- Joins a robot's forearm to its tilting head and holds the wrist's bevel gears in grease.
- Datum, mm: wrist centre; x forward along the forearm, y along the tilt axis.
- Forearm face at x = -150: Ø76 recess, M8 threads on Ø104, Ø8 dowel at 45 degrees.
- A gear cartridge enters from behind: Ø57.07 press length from x = -140 to -115, Ø55.98 nose ending at x = -46.
- Left: a reducer with a Ø70 pilot and twelve M6 screws on Ø86, seated at y = 41.
- Right: a needle bearing, 47 outside and 12 long, and a seal 4 wide, both on a Ø40 journal.
- The head's ears stand at y = 42.5 and y = -48. It tilts ±125 degrees, and at either end its bridge comes within 38 of the forearm's centre line.
- Peak tilting torque 560 N m. Housing up to 70 °C. 1,500 a year.

The bridge sets the neck: Ø72 leaves about 2 mm at either end of the tilt. With the gear cartridge inside, little wall remains, so I check it first. At the thinnest ring, 72 over 59 mm, the peak torque gives 560,000 / 20,100 = 28 MPa. Heat-treated A356 carries that and keeps the end of the arm light.

The body is a cored sand casting, milled from three sides. A barrel crosses the neck and ends at y = 41 and -46, clear of both ears. It is Ø80, and widens to 100 on the left for the reducer's screws.

The neck's bore steps down from 58 to 57 to 56 mm, so the cartridge slides in freely and grips only near the end of its travel. The needle bearing's seat is bored to 46.96 mm to hold its thin cup when warm.

Eight M8 holes stand in four pairs, where a straight driver passes the barrel. M6 grease ports open above and below.

The part in build123d (millimetres):

```python
"""Wrist housing."""

import math
from collections import namedtuple
from functools import cache
from build123d import *

X, Y, Z = Vector(1, 0, 0), Vector(0, 1, 0), Vector(0, 0, 1)
SHOULDER_X = 150
SHOULDER_Z = 565
LOWER_ARM = 870
ELBOW_RISE = 170
DRAFT = math.tan(math.radians(1.2))
STOCK = 4  # left on cast faces that are machined
LEAD_IN = 0.8
SLIP = 0.04
CUP_SEATS = {16: 15.985, 22: 21.98, 47: 46.96}  # close the drawn cups of the needle bearings down: N6 in steel, R6 in aluminium
PLUG_THREAD = 12
PITCH = {3: 0.5, 4: 0.7, 5: 0.8, 6: 1, 8: 1.25, 10: 1.5, 12: 1.75, 16: 2, 20: 2.5}
CLEARANCE = {3: 3.4, 4: 4.5, 5: 5.5, 6: 6.6, 8: 9, 10: 11, 12: 13.5, 16: 17.5, 20: 22}  # ISO 273
COUNTERBORE = {4: 7.6, 5: 9.5, 6: 11, 8: 15, 10: 20, 12: 20.5, 16: 25}
OVERDRILL = 3
ZERO_HOLE = (4, 5)  # diameter, depth
Bolts = namedtuple("Bolts", "pcd count size start", defaults=(0,))
Reducer = namedtuple("Reducer", "od high spigot deep carrier foot top bore case out sleeve hollow seat ratio torque")
REDUCERS = {
    "J1": Reducer(340, 90, 280, 12, 272, -8, 105, 100, Bolts(316, 12, 12, 15), Bolts(250, 18, 12), 90, 68, (113, 137), 33, 1960),
    "J2": Reducer(298, 36, 240, 40, 222, -36, 65, 32, Bolts(270, 16, 12), Bolts(170, 12, 16, 15), 55, 0, (-60, -14), 117, 3700),
    "J3": Reducer(225, 50, 180, 10, 166, -8, 62, 70, Bolts(204, 12, 8, 15), Bolts(125, 9, 12), 62, 50, (-49, -29), 37, 1200),
    "J4": Reducer(180, 55, 140, 6, 148, -4, 60, 42, Bolts(162, 12, 6, 24), Bolts(132, 12, 6, 15), 40, 28, (-24, -10), 29, 400),
    "J5": Reducer(156, 36, 120, 6, 116, -21, 36, 26, Bolts(140, 12, 6, 15), Bolts(86, 12, 6, 15), 18, 0, (-41, -26), 41, 300),
    "J6": Reducer(124, 48, 92, 4, 84, 1, 53, 18, Bolts(110, 8, 5, 22.5), Bolts(48, 8, 6), 12, 0, (-15, 0), 59, 170),
}
R1, R2, R3, R4, R5, R6 = REDUCERS.values()
EAR_NEEDLE = (40, 47, 12)
SEALS = {"J1 pipe seal": (65, 85, 10), "J2 input seal": (55, 72, 8), "J3 pipe seal": (48, 62, 7), "Left ear seal": (100, 120, 10), "J5 shaft seal": (25, 42, 7),  # DIN 3760
         "Right ear seal": (40, 47, 4), "J6 shaft seal": (12, 16, 3), "J5 pinion seal": (35, 42, 4), "J6 pinion seal": (16, 22, 3)}  # series G, as slim as a needle bearing
BASE_SEAT = 185
BASE_RECESS = ((-25, 65), (171, 195))
ZERO_PAD, ZERO_PAD_ANGLE = ((160, 198), (-18, 18), 336), 150
J2_MOTOR_Y = -48
J2_HUB = 300
J3_HUB = 238
J3_MOTOR_Y = 22
J4_SEAT = 160
FOREARM_FLANGE = 156
WRIST_JOINT = -150
BARREL, BARREL_FLANGE, BARREL_Y, FLANGE_Y, BARREL_ROOM, BARREL_FLOOR, BARREL_MOUTH = 80, 100, (-46, 41), 20, 64, -27, 70
NECK, WRIST_FLANGE, WRIST_FLANGE_THICK, WRIST_SPIGOT = 72, 124, 18, 76
WRIST_BOLTS, WRIST_PAIR = Bolts(104, 4, 8), 11  # four pairs, so many degrees to each side, where a straight driver passes the barrel
PINION_SLEEVE = (56, 41, 72)
SLEEVE_SEAT = 20
SPIGOT_LONG = 5
SLEEVE_END = -46
SLEEVE_PRESS = (-140, -115)
HEAD_HALF = 66
RIGHT_EAR = (-76, -48)
EAR_RADII = (84, 48)
BRIDGE_FLANK = [(94, HEAD_HALF), (62, 21)]
TOOL_FLANGE = 125


def seat(point, out, turn=0):
    """A place at the point whose z axis is out."""
    return Plane(point, X if abs(out.X) < 0.5 else Z.cross(out) * out.X, out).location * Rot(0, 0, turn)


def up(z):
    return Pos(0, 0, z)


def polar(radius, angle):
    return radius * math.cos(math.radians(angle)), radius * math.sin(math.radians(angle))


def ring(place, bolts, z=0):
    return [place * Pos(*polar(bolts.pcd / 2, bolts.start + 360 * k / bolts.count), z) for k in range(bolts.count)]


def radial(place, radius, angle, z):
    """A place on a round about the z axis of the given one, looking outward."""
    return place * Rot(0, 0, angle) * seat((radius, 0, z), X)


def spots(out, level, points):
    """Places on the face at that level which looks along out; a point gives the other two coordinates."""
    k = [abs(c) for c in out].index(1)
    return [seat((*p[:k], level, *p[k:]), out) for p in points]


def wrist_bolts(place, z):
    return [p for side in (-1, 1) for p in ring(place * Rot(0, 0, side * WRIST_PAIR), WRIST_BOLTS, z)]


FLIP, HERE = Rot(180, 0, 0), Location()
J2_AXIS, J3_AXIS = seat((0, 0, 0), Y), seat((0, 0, LOWER_ARM), Y)
SEAT1 = up(BASE_SEAT)
SEAT4 = seat((J4_SEAT, 0, ELBOW_RISE), X)
MOUNT2 = seat((SHOULDER_X, J2_MOTOR_Y, SHOULDER_Z), -Y, -90)
WRIST_DOWEL = polar(WRIST_BOLTS.pcd / 2, 45)


def on_bridge(side):
    """A place on the upper or the lower flank of the tilting head's bridge."""
    top, foot = (Vector(x, 0, side * z) for x, z in BRIDGE_FLANK)
    return seat(foot + (top - foot) / 5, (top - foot).cross(Y * side).normalized())


Ways = namedtuple("Ways", "plugs long")
GREASE_WAYS = {
    "base": Ways([radial(SEAT1, BASE_RECESS[1][0], 90, -R1.deep - 2)], 51),
    "shoulder": Ways([MOUNT2 * Pos(0, -98, STOCK)], 33),
    "elbow": Ways([seat((-20, J3_MOTOR_Y, 34), -Y)], 16),
    "gearbox": Ways([radial(SEAT4, R4.od / 2 + 4, angle, -19) for angle in (99, 219)], 42),
    "wrist": Ways([radial(J2_AXIS, BARREL / 2, angle, 0) for angle in (90, 270)], 16),
    "head": Ways([on_bridge(1), on_bridge(-1), radial(J2_AXIS, EAR_RADII[1], 135, RIGHT_EAR[0] + 8)], 27),
}
ZERO_ANGLE = {"J1": ZERO_PAD_ANGLE, "J2": 191, "J3": 180, "J4": 99, "J5": 225, "J6": 45}
ZERO_MARKS = {
    "Turret plate": [radial(HERE, ZERO_PAD[0][1] - 1, ZERO_ANGLE["J1"], 318)],
    "Lower arm": [radial(J2_AXIS, J2_HUB / 2, ZERO_ANGLE["J2"], 75), radial(J3_AXIS, J3_HUB / 2, ZERO_ANGLE["J3"], 150)],
    "Forearm": [radial(seat((0, 0, 0), X), FOREARM_FLANGE / 2, ZERO_ANGLE["J4"], 230)],
    "Wrist housing": [radial(J2_AXIS, BARREL / 2, ZERO_ANGLE["J5"], -38)],
    "Tilting head": [radial(J2_AXIS, EAR_RADII[1], ZERO_ANGLE["J5"], -56)],
    "Tool flange": [radial(HERE, TOOL_FLANGE / 2, ZERO_ANGLE["J6"], -12)],
}


def plane(axis, level):
    """The sketch plane square to the axis; its coordinates are the other two, in their usual order."""
    return Plane.YZ.offset(level) if axis.X else Plane.XZ.offset(-level) if axis.Y else Plane.XY.offset(level)


def outline(on, corners, radius=0, inset=0):
    """A polygon, given anticlockwise, moved inward by inset, with round corners."""
    points = [Vector(p) for p in corners]
    normals = [Z.cross(b - a).normalized() for a, b in zip(points, points[1:] + points[:1])]
    moved = [p + (m + n) * (inset / (1 + m.dot(n))) for p, m, n in zip(points, normals[-1:] + normals, normals)]
    with BuildSketch(on) as sketch:
        Polygon(*moved, align=None)
        if radius:
            fillet(sketch.vertices(), max(radius - inset, 2))
    return sketch.sketch


def prism(axis, corners, span, radius=0, inset=0):
    with BuildPart() as part:
        extrude(outline(plane(axis, span[0]), corners, radius, inset), span[1] - span[0], dir=axis)
    return part.part


def turned(profile, place=HERE):
    """A profile of (radius, z) revolved about the z axis of the place."""
    with BuildPart() as part:
        with BuildSketch(Plane(place * Plane.XZ.location)):
            Polygon(*profile, align=None)
        revolve(axis=Axis(place))
    return part.part


def sleeve(outside, bore, z0, z1, place=HERE, edge=0):
    """A round bar or tube, its outer edges chamfered."""
    r = outside / 2
    rim = [(r - edge, z0), (r, z0 + edge), (r, z1 - edge), (r - edge, z1)] if edge else [(r, z0), (r, z1)]
    return turned([(bore / 2, z0), *rim, (bore / 2, z1)], place)


def cut(tool, places=(HERE,)):
    with Locations(*places):
        add(tool, mode=Mode.SUBTRACT)


def bore(place, *steps):
    """A stepped seat of (diameter, depth), with a lead-in at its mouth and at each step that narrows by more than 3.2 on the diameter."""
    profile, top = [(0, 0)], 0
    for diameter, depth in steps:
        lead = LEAD_IN if top == 0 or profile[-1][0] - diameter / 2 > 2 * LEAD_IN else 0
        profile += [(diameter / 2 + lead, -top)] * bool(lead) + [(diameter / 2, -top - lead), (diameter / 2, -depth)]
        top = depth
    cut(turned([*profile, (0, -top)], place))


def drilled(places, diameter, depth):
    cut(sleeve(diameter, 0, -depth, 0), places)


def pointed(diameter, depth):
    """The end of a hole's profile as a 118 degree drill leaves it."""
    return [(diameter / 2, -depth), (0, -depth - diameter / 2 / math.tan(math.radians(59)))]


def tapped(places, size, depth, overdrill=OVERDRILL):
    """Threads of that depth, drilled so many pitches deeper."""
    core = round(size - PITCH[size], 1)
    cut(turned([(0, 0), (size / 2, 0), (size / 2, -depth), (core / 2, -depth), *pointed(core, depth + overdrill * PITCH[size])]), places)


def grease_ways(places, long):
    """Drillings with a thread M6 at the mouth."""
    cut(turned([(0, 1), (3, 1), (3, -PLUG_THREAD), (2.5, -PLUG_THREAD), *pointed(5, long)]), places)


def zero_marks(places):
    cut(turned([(0, 1), (ZERO_HOLE[0] / 2, 1), *pointed(*ZERO_HOLE)]), places)


def reamed(places, size, depth):
    cut(turned([(0, 0), (size / 2, 0), (size / 2, -depth), (size / 2 - 0.1, -depth), *pointed(size - 0.2, depth + 1)]), places)


def bolt_holes(places, size, depth, sunk=0):
    """Clearance holes below each head's seat, and counterbores above it."""
    drilled(places, CLEARANCE[size], depth)
    if sunk:
        cut(sleeve(COUNTERBORE[size], 0, 0, sunk), places)


def ridged(span, reach, draft=DRAFT):
    """Corners (along the pull, across it) of a slab whose two faces fall away from the parting."""
    (a, b), fall = span, reach * draft
    return [(-reach, a + fall), (0, a), (reach, a + fall), (reach, b - fall), (0, b), (-reach, b - fall)]


def swapped(corners):
    return [(v, u) for u, v in reversed(corners)]


ALONG = seat((0, 0, 0), X)
WRIST_SEAT, WRIST_REAR = WRIST_JOINT + WRIST_FLANGE_THICK, WRIST_JOINT - SPIGOT_LONG
EAR_SEAT_DEEP = EAR_NEEDLE[2] + SEALS["Right ear seal"][2] + 1


@cache
def wrist_skin():
    r, neck = WRIST_FLANGE / 2, NECK / 2
    ends = (BARREL_Y[0] - STOCK, BARREL_Y[1] + STOCK)
    with BuildPart() as part:
        barrel = turned([(0, ends[0] - 1), (BARREL / 2, ends[0] - 1), (BARREL / 2, FLANGE_Y - 5), (BARREL_FLANGE / 2, FLANGE_Y), (BARREL_FLANGE / 2, ends[1] + 1),
                         (0, ends[1] + 1)], J2_AXIS)
        add(barrel & prism(X, swapped(ridged(ends, BARREL)), (-BARREL, BARREL)))
        add(turned([(0, WRIST_JOINT - 10), (WRIST_SPIGOT / 2 + 3, WRIST_JOINT - 7), (WRIST_SPIGOT / 2 + 3, WRIST_JOINT - 5), (r, WRIST_JOINT - 2), (r, WRIST_SEAT + 2),
                    (neck + 5, WRIST_SEAT + 4.5), (neck, WRIST_SEAT + 10), (neck, 0), (0, 0)], ALONG))
    return part.part


def wrist_room(prints=1):
    r, end = BARREL_ROOM / 2, BARREL_Y[1] + STOCK + prints
    with BuildPart() as part:
        add(turned([(0, BARREL_FLOOR), (r - 4, BARREL_FLOOR), (r, BARREL_FLOOR + 4), (r, end), (0, end)], J2_AXIS))
        add(sleeve(PINION_SLEEVE[0] - 6, 0, WRIST_JOINT - 10 - prints, SLEEVE_END, ALONG))
        add(sleeve(PINION_SLEEVE[0] + 3, 0, SLEEVE_END, -16, ALONG))
    return part.part


with BuildPart() as part:
    add(wrist_skin())
    cut(wrist_room())
    cut(sleeve(BARREL + 10, 0, -70, BARREL_Y[0], J2_AXIS))
    cut(sleeve(BARREL_FLANGE + 10, 0, BARREL_Y[1], 70, J2_AXIS))
    split(bisect_by=plane(X, WRIST_REAR), keep=Keep.TOP)
    cut(sleeve(WRIST_FLANGE + 10, WRIST_SPIGOT - SLIP, WRIST_REAR, WRIST_JOINT, ALONG))
    cut(sleeve(WRIST_FLANGE + 10, WRIST_BOLTS.pcd - 16, WRIST_SEAT, WRIST_SEAT + 5, ALONG))
    bolt_holes(wrist_bolts(ALONG, WRIST_SEAT), WRIST_BOLTS.size, WRIST_FLANGE_THICK)
    reamed(spots(-X, WRIST_JOINT, [WRIST_DOWEL]), 8, 11)
    steps = zip((2, 1, 0), (SLEEVE_PRESS[0], SLEEVE_END - SLEEVE_SEAT, SLEEVE_END))
    bore(ALONG * up(WRIST_REAR) * FLIP, *[(PINION_SLEEVE[0] + more, end - WRIST_REAR) for more, end in steps])
    mouth = J2_AXIS * up(BARREL_Y[1])
    bore(mouth, (BARREL_MOUTH, 6))
    tapped(ring(mouth, R5.out), R5.out.size, 14.5)
    grease_ways(*GREASE_WAYS["wrist"])
    bore(J2_AXIS * up(BARREL_Y[0]) * FLIP, (CUP_SEATS[EAR_NEEDLE[1]], EAR_SEAT_DEEP), (EAR_NEEDLE[0] + 2, BARREL_FLOOR - BARREL_Y[0]))
    zero_marks(ZERO_MARKS["Wrist housing"])

result = part.part
```
